The mixer's name is printed on a separate panel in the round front of the housing. Datum: the nose's vertical axis, with z up from the nose face.

The visible surface must continue the upper shell, a surface of revolution whose profile is a quadratic curve with control points (radius, z) of (41.5, 48), (33.5, 91) and (14, 134). The shell's notch is open at the bottom: half width 30.1 at z = 48, 27.1 from z = 51 and slightly less higher up, top edge at z = 69.6 with 9.1 mm corners. The shell's wall is 2.5 mm, and an inner rib stands 4.4 mm behind the surface at z = 72.5.

Below, the lower shell ends at z = 48 with a rebate that starts 1.2 inside the outer face, is 2 deep and is open to the inside. In the middle, a rib of the lower shell, about 1 mm wide, rises behind the panel to z = 60. Measured level, its front edge is 2.7 mm behind the visible surface at z = 48 and 2.8 mm at z = 60. The panel is set on the lower shell first; the upper shell then comes straight down. Thumbs will push on it, and live parts lie behind. 300,000 a year.

Nothing but a thumb loads this panel, so it needs no screws: the two shells can trap it. I make it in flame-retardant ABS, injection moulded about 2.5 mm thick to match its neighbours.

It keeps 0.2 mm from the notch at the sides and top, and 0.12 mm at the sloping shoulders of its feet. Its feet spread to 29.9 mm half width below the 26.9 mm sides, so the shell that comes down on them stops the panel from rising. A lip 1.8 mm high stands in the lower shell's rebate and stops the bottom edge from coming out. The rebate is open to the inside, so it is the lower shell's rib, 0.1 to 0.2 mm behind the panel, that stops a thumb from pushing this edge in.

The top edge needs the same. A tab 1.3 mm thick and about 14 mm wide rises 3 mm behind the upper shell's wall, with about 0.25 mm of room. The shell slides down in front of it during closing. A push from outside bends the tab only 0.2 mm before the inner rib backs it.

CAD program (CadQuery, mm):

```python
"""Front panel."""

import cadquery as cq

WALL = 2.5
SEAM = 48
FRONT_R = 41.5  # half width at the seam
POST_TOP, SHOULDER = (14, 134), 33.5
PANEL_W, PANEL_TOP, PANEL_R = 27, 69.5, 9
LIP_H, REBATE = 1.8, 1.2


def flank_width(z):
    y, top = POST_TOP
    t = (z - SEAM) / (top - SEAM)
    return (1 - t) ** 2 * FRONT_R + 2 * t * (1 - t) * SHOULDER + t * t * y


def upper_body(wall=0):
    """The round front of the upper body, set in by wall."""
    y, top = POST_TOP
    poles = [
        (FRONT_R - wall, SEAM - 0.15 * wall),
        (SHOULDER - wall, (SEAM + top) / 2 - 0.4 * wall),
        (y - 0.85 * wall, top - 0.5 * wall),
    ]
    return (
        cq.Workplane("XZ")
        .moveTo(0, poles[0][1])
        .lineTo(*poles[0])
        .bezier(poles[1:], includeCurrent=True)
        .lineTo(0, poles[-1][1])
        .close()
        .revolve(360, (0, 0, 0), (0, 1, 0))
    )


def panel_outline(gap):
    w, top = PANEL_W + gap, PANEL_TOP + gap
    half = [(w + 3, SEAM - 3), (w + 3, SEAM + 0.8), (w, SEAM + 3), (w - 0.6, top)]
    return (
        cq.Workplane("YZ", origin=(-15, 0, 0))
        .polyline(half + [(-y, z) for y, z in reversed(half)])
        .close()
        .extrude(-30)
        .edges("|X and >Z")
        .fillet(PANEL_R + gap)
        .edges("|X")
        .filter(lambda e: abs(e.Center().z - (SEAM + 3)) < 0.1)
        .fillet(3 - gap)
    )


lip = (
    cq.Workplane("XY", origin=(0, 0, SEAM - LIP_H))
    .circle(FRONT_R - REBATE - 0.15)
    .circle(FRONT_R - WALL + 0.15)
    .extrude(LIP_H)
)

# tab behind the upper shell
tab = (
    cq.Workplane("XZ")
    .polyline(
        [
            (inset - flank_width(PANEL_TOP + dz), PANEL_TOP + dz)
            for inset, dz in ((2, -4), (2, -0.1), (2.9, -0.1), (2.9, 3), (4.2, 3), (4.2, -4))
        ]
    )
    .close()
    .revolve(24, (0, 0, 0), (0, 1, 0))
    .rotate((0, 0, 0), (0, 0, 1), -12)
)

result = (
    upper_body()
    .cut(upper_body(WALL))
    .union(lip)
    .intersect(panel_outline(-0.1))
    .union(tab)
)
```
